- Job: ties a robot's tether to its tail and joins the chemical supply to the robot's hose.
- Datum: the tether's axis; x to the left, y backward, z up, in mm.
- On the tether sits a steel sleeve of Ø9 with a collar of Ø13 at each end, 18.2 apart.
- Above is the tail plate, 4 thick, with its underside at z = 20. It narrows from 35 to 28 wide between the collars and ends 1.2 short of the rear one.
- Below, a separate cap closes round the sleeve. Its top face is at z = −0.5.
- Supply: a G1/8 quick coupler that points to the right. Robot's hose: an M5 nipple that points backward, at x = −15, z = 13. Pressure 6 bar.
- Load: 350 N backward along the tether.
- Wet, dirty surroundings; 30 a year.

350 N must pass without relying on friction, so the block is 18 mm long and fits between the collars. The front collar bears on its front face.

The underside stops 0.5 mm above the tether's axis. That leaves a 1 mm gap to the cap, which can then be drawn tight on the sleeve. Two M3 screws enter the block from the plate, and two longer ones run through it into the cap. The pull acts 20 mm below the plate and tips the block with 7 N m about the plate's end, 12 mm behind the front screws. Even alone, those two would carry 290 N each, which is well within an M3.

The block extends to x = −25 for the chemical. The coupler's port from the side and the hose's port from behind meet inside, so the block itself is the elbow. It is milled from 6061-T6 bar, and both ports are drilled straight.

The model, in CadQuery:

```python
"""Tether clamp. Here the tether's axis lies at z = 30, and y counts from midway between the robot's axles."""

import cadquery as cq

EDGE_R = 2
G18 = 9.73  # ISO 228 G1/8
DECK = 50
SOCKET_Z = 30  # SOCKET_Z is the height of the tether's axis
CLAMP_SCREW_X = 7.5
CLAMP_SCREW_Y = (219, 226)
CLAMP_X = (-25, 12)
CLAMP_Y = (214, 232)
COUPLER_Y = 225
COUPLER_Z = 43
HOSE_X = -15
FERRULE_D = 9
CLAMP_GAP = 1
CLAMP_Z = SOCKET_Z + CLAMP_GAP / 2
THREADS = {2: (0.4, 1.6, 2.4), 2.5: (0.45, 2.05, 2.9), 3: (0.5, 2.5, 3.4), 4: (0.7, 3.3, 4.5), 5: (0.8, 4.2, 5.5), 6: (1, 5, 6.6),
           G18: (0.907, 8.8, 10)}
TAIL_TAP = (3, 7)
PORT_TAP = (5, 5)
PASSAGE_TAP = (4, 5.2)
COUPLER_TAP = (G18, 5.5)


def drill(body, face, spots, d, depth):
    return body.copyWorkplane(face).pushPoints(spots).hole(d, depth)


def tap_drill_depth(d, depth):
    return round(depth + 2 * THREADS[d][0] + 0.2, 1)


def tap(body, face, spots, d, depth):
    """Blind tapped holes: the thread, and the tap drill's hole beyond it."""
    body = drill(body, face, spots, d, depth)
    return drill(body, face, spots, THREADS[d][1], tap_drill_depth(d, depth))


def clear(body, face, spots, d, depth):
    return drill(body, face, spots, THREADS[d][2], depth)


CLAMP_SCREWS, CAP_SCREWS = ([(x, y) for x in (-CLAMP_SCREW_X, CLAMP_SCREW_X)] for y in CLAMP_SCREW_Y)
PASSAGE_D = THREADS[PASSAGE_TAP[0]][1]

# Outward faces: spots are (x, y) on the top, (z, y) on the side and (z, x) on the end
top = cq.Workplane("XY", origin=(0, 0, DECK))
side = cq.Workplane("ZY", origin=(CLAMP_X[0], 0, 0))
end = cq.Workplane("ZX", origin=(0, CLAMP_Y[1], 0))

clamp = (
    cq.Workplane("XY", origin=(CLAMP_X[0], CLAMP_Y[0], CLAMP_Z))
    .box(CLAMP_X[1] - CLAMP_X[0], CLAMP_Y[1] - CLAMP_Y[0], DECK - CLAMP_Z, centered=False)
    .edges("|Z")
    .fillet(EDGE_R)
)
clamp = drill(clamp, end, [(SOCKET_Z, 0)], FERRULE_D, CLAMP_Y[1] - CLAMP_Y[0])
clamp = tap(clamp, top, CLAMP_SCREWS, *TAIL_TAP)
clamp = clear(clamp, top, CAP_SCREWS, 3, DECK - CLAMP_Z)
clamp = tap(clamp, side, [(COUPLER_Z, COUPLER_Y)], *COUPLER_TAP)
clamp = drill(clamp, side, [(COUPLER_Z, COUPLER_Y)], PASSAGE_D, HOSE_X - CLAMP_X[0] + 1.5)
clamp = tap(clamp, end, [(COUPLER_Z, HOSE_X)], *PORT_TAP)

result = clamp
```
